Two upright posts in a small robot's torso need a brace across their front, which also carries the controller board and the torso's front cover. With x from the middle and heights from the lowest row of screws, in mm, the posts offer M3 threads at (±66, 0) and (±66, 66), all in one plane. The cover's bosses press on the brace from the front at (±54, 0) and (±54, 84), and take 2.9 mm tapping screws from behind. The board, 92 × 76, sits behind it on M3 points at (±42, −1) and (±42, 67). A blocked arm puts about 1.8 N m on its post, in the plane of the brace. It is used indoors, and 50 are made a year.

All three neighbours lie parallel to one plane, so the brace is a flat plate, laser-cut from 2 mm aluminium 5052-H32 and tumbled to take off the edges.

A plate is stiff in its own plane, which is where the posts try to lean. On each post the two screws are 66 mm apart, so 1.8 N m gives 1,800/66 = 27 N per screw, which is little for an M3.

The plate measures 146 × 100 mm. That leaves 7 mm from the post screws' centres to the sides, and 8 mm from the outer rows to the top and bottom edges. Screw holes are 3.4 mm. The board's holes are 4.2 mm, for pressed-in standoffs that keep its solder side off the metal. A 64 × 48 mm window and a 72 mm wide notch in the top edge leave a 13 mm strip between them.

The model, in build123d:

```python
"""Chest plate, in mm. The rows are heights above the ground; the brief's lowest row is at 228.

The origin is on the front face, midway between the post screws and 33 above the lowest row. y points down and z to the back.
"""

from functools import cache
from build123d import *

SHEET = 2
POST_BOLT_X = 66
CHEST_ROWS = (228, 294)
FRONT_ROWS = (228, 312)
CHEST_BOLT_X = 54
CHEST_Z = sum(CHEST_ROWS) / 2
M3 = 3.4
CLINCH_M3 = 4.2
PCB_MARGIN = 4
CONTROL_PCB = (92, 76)


def grid(w, h):
    return [(x, y) for x in (w / 2, -w / 2) for y in (h / 2, -h / 2)]


def board_holes(size):
    return grid(size[0] - 2 * PCB_MARGIN, size[1] - 2 * PCB_MARGIN)


@cache
def make_chest_plate():
    rows, shell = CHEST_ROWS[1] - CHEST_ROWS[0], [(s * CHEST_BOLT_X, CHEST_Z - z) for s in (1, -1) for z in FRONT_ROWS]
    with BuildPart() as plate:
        with BuildSketch():
            with Locations((0, CHEST_Z - sum(FRONT_ROWS) / 2)):
                RectangleRounded(2 * POST_BOLT_X + 14, FRONT_ROWS[1] - FRONT_ROWS[0] + 16, 5)
            with Locations((0, CHEST_Z - FRONT_ROWS[1] - 8)):
                RectangleRounded(72, 44, 8, mode=Mode.SUBTRACT)
            RectangleRounded(64, 48, 8, mode=Mode.SUBTRACT)
            for points, d in ((grid(2 * POST_BOLT_X, rows) + shell, M3), (board_holes(CONTROL_PCB), CLINCH_M3)):
                with Locations(*points):
                    Circle(d / 2, mode=Mode.SUBTRACT)
        extrude(amount=SHEET)
    return plate.part


result = make_chest_plate()
```
